This part closes the underside of a small servo case that must keep out dust and water jets (IP65). Datum: middle of the foot face, z up, mm.

- Case above: joint face at z 3.8, outline 40.8 × 20.2, corners R1.4. Its hollow, x −2.5 to 18.9 and y ±8.6 less R1.9 round the +x screws, may locate the cover.
- Four 2 mm screws at (±17.7, ±7.4) enter from below. Their heads, Ø4.2 × 1.25, may not stand below the foot. Each has an O-ring, 2 × 0.5.
- A 0.6 rubber cord seals the joint.
- Motor: Ø15.5 at (−10.4, 0), end at z 3.0, terminals down to 1.7.
- Circuit board at least 1.1 inside the hollow, underside at z 2.8, pushed up by a foam pad 8 × 6 × 3 at (5.5, 0).
- Rubber lead grommet in the +x wall at y 0: neck 5.9 wide and 3.2 high, 1.9 between flanges, inner flange 7.0 wide.
- 100,000 a year.

Only 3.8 mm lies between foot and joint, with a seal all round. Injection moulding in PBT-GF30 forms tray, groove and notches in one shot, and the glass keeps the rim stiff between screws.

The floor is 1.3 mm, which leaves 0.4 under the motor's terminals. A 0.4 recess gives the foam 1.9 mm of room, so it is squeezed by 37 % and stays in place.

Corner notches 1.3 high take the screw heads. Each O-ring sits in a 0.4 recess, 20 % squeezed. The joint groove is 0.82 × 0.44: the cord is squeezed 27 % and fills 78 %, so it has room to spread. A lip 0.9 high enters the case's hollow with 0.1 of play and centres the cover.

The lead notch is 5.6 wide and pinches the grommet by 0.15 a side. The mould parts at the rim, and the gate lies below it, away from the sealing face.

CAD program (CadQuery, mm):

```python
"""Bottom cover."""

import math
import cadquery as cq


def polar(start, radius, degrees):
    return start[0] + radius * math.cos(math.radians(degrees)), start[1] + radius * math.sin(math.radians(degrees))


CASE_L = 40.8
CASE_W = 20.2
CORNER_R = 1.4
BAND_Z = 3.8
DRAFT = 0.5
WALL = 1.15
SCREW_INSET = 2.7
SCREW_HOLE = 2.2
SCREW_X, SCREW_Y = CASE_L / 2 - SCREW_INSET, CASE_W / 2 - SCREW_INSET
SCREWS = [(i * SCREW_X, j * SCREW_Y) for i in (-1, 1) for j in (-1, 1)]
SEAL_LAND = 0.36
GROOVE_H = 0.44
GROOVE_R = 0.5
DECK_PLAY = 0.03
GROOVE_W = WALL + DECK_PLAY - SEAL_LAND  # 0.82, wider than the cord, which spreads when squeezed
SCREW_RING_SEAT = 3.2
SCREW_RING_ROOM = 0.4
MESHES = ((0.3, 9, 32), (0.3, 10, 35), (0.3, 9, 34), (0.4, 9, 38))  # the gears stand here only because their centre distances place the motor
CENTRES = [m * (small + large) / 2 for m, small, large in MESHES]
OUTPUT_AT = (11.2, 0)
THIRD_AT = polar(OUTPUT_AT, CENTRES[3], 162.5)
SECOND_AT = polar(THIRD_AT, CENTRES[2], 177.5)
FIRST_AT = polar(SECOND_AT, CENTRES[1], 260)
MOTOR_AT = (FIRST_AT[0] - math.sqrt(CENTRES[0] ** 2 - FIRST_AT[1] ** 2), 0)
MOTOR_D = 15.5
MOTOR_L = 15
MOTOR_Z = 18
CASE_WALL = 1.5
BAY_START = -2.5
BAY_R = 2.1
LOBE_R = 1.9
THROAT_W = 8
LIP_PLAY = 0.1
LIP_T = 0.85
LIP_H = 0.9
FLOOR, NOTCH_R, FOOT_R = 1.3, 2.2, 0.8
TRAY_WALL = 1.9
PAD_AT = (5.5, 0)
PAD_SIZE = (8, 6)
PAD_R = 1
PAD_RECESS = 0.4
RELIEF_NOTCH = 5.6
RELIEF_FLOOR = 0.9
RELIEF_FLANGE = 0.9
RELIEF_COLLAR = 0.7


def level(z, at=(0, 0)):
    return cq.Workplane("XY", origin=(at[0], at[1], z))


def rounded_rect(length, width, radius):
    return cq.Sketch().rect(length, width).vertices().fillet(radius).reset()


def inner_outline(inset):
    """The case's outline moved in, with its corners about those of the ring's groove."""
    return rounded_rect(CASE_L - 2 * inset, CASE_W - 2 * inset, GROOVE_R + WALL - inset)


def corner_blocks(radius):
    """Four blocks that reach from outside the corners to a radius past the screws."""
    size = 4 * SCREW_INSET
    reach = size / 2 - radius
    return (
        cq.Sketch()
        .rarray(2 * (SCREW_X + reach), 2 * (SCREW_Y + reach), 2, 2)
        .rect(size, size)
        .reset()
        .vertices()
        .fillet(radius)
        .reset()
    )


def bay_outline(inset=0):
    """The electronics bay of the middle case."""
    length = CASE_L / 2 - CASE_WALL - BAY_START
    return (
        cq.Sketch()
        .push([(BAY_START + length / 2, 0)])
        .rect(length - 2 * inset, CASE_W - 2 * CASE_WALL - 2 * inset)
        .reset()
        .push(SCREWS[2:])
        .circle(LOBE_R + inset, mode="s")
        .reset()
        .vertices()
        .fillet(BAY_R - inset)
        .reset()
    )


cover = (
    level(BAND_Z)
    .placeSketch(rounded_rect(CASE_L, CASE_W, CORNER_R))
    .extrude(-BAND_Z, taper=2 * DRAFT)
    .faces("<Z")
    .edges()
    .fillet(FOOT_R)
)
cover = cover.cut(level(0).placeSketch(corner_blocks(NOTCH_R)).extrude(FLOOR))  # the screw heads lie in these notches

# Lip into the bay, tray, ring groove, lead notch and screw holes
cover = cover.union(level(BAND_Z).placeSketch(bay_outline(LIP_PLAY)).extrude(LIP_H))

tray_start, tray_end = TRAY_WALL - CASE_L / 2, BAY_START - LIP_T / 2
tray = (
    cq.Sketch()
    .push([((tray_start + tray_end) / 2, 0)])
    .rect(tray_end - tray_start, CASE_W - 2 * TRAY_WALL)
    .reset()
    .face(corner_blocks(NOTCH_R + LIP_T), mode="s")
    .face(bay_outline(LIP_PLAY + LIP_T))
    .push([(BAY_START, 0)])
    .rect(4, THROAT_W + 2)
    .reset()
    .clean()
)
cover = cover.cut(level(FLOOR).placeSketch(tray).extrude(BAND_Z + LIP_H - FLOOR, taper=-DRAFT))

# recess for the foam pad
pad = rounded_rect(*(size + 2 * LIP_PLAY for size in PAD_SIZE), PAD_R)
cover = cover.cut(level(FLOOR, PAD_AT).placeSketch(pad).extrude(-PAD_RECESS))

cover = cover.cut(level(MOTOR_Z - MOTOR_L - 0.5, MOTOR_AT).circle(MOTOR_D / 2 + 0.15).extrude(BAND_Z))

groove = inner_outline(SEAL_LAND).face(inner_outline(SEAL_LAND + GROOVE_W), mode="s")
cover = cover.cut(level(BAND_Z).placeSketch(groove).extrude(-GROOVE_H))

cover = cover.cut(
    level(RELIEF_FLOOR, (CASE_L / 2, 0))
    .box(2 * (TRAY_WALL + 1), RELIEF_NOTCH, BAND_Z + LIP_H, centered=(True, True, False))
)
cover = cover.cut(
    level(RELIEF_FLOOR, (CASE_L / 2 - TRAY_WALL - RELIEF_FLANGE - 1, 0))
    .box(RELIEF_FLANGE + 1, RELIEF_NOTCH + 2 * RELIEF_COLLAR + 0.2, BAND_Z + LIP_H, centered=(False, True, False))
)

cover = cover.cut(level(FLOOR).pushPoints(SCREWS).circle(SCREW_HOLE / 2).extrude(BAND_Z))
cover = cover.cut(level(FLOOR).pushPoints(SCREWS).circle(SCREW_RING_SEAT / 2).extrude(SCREW_RING_ROOM))

result = cover
```
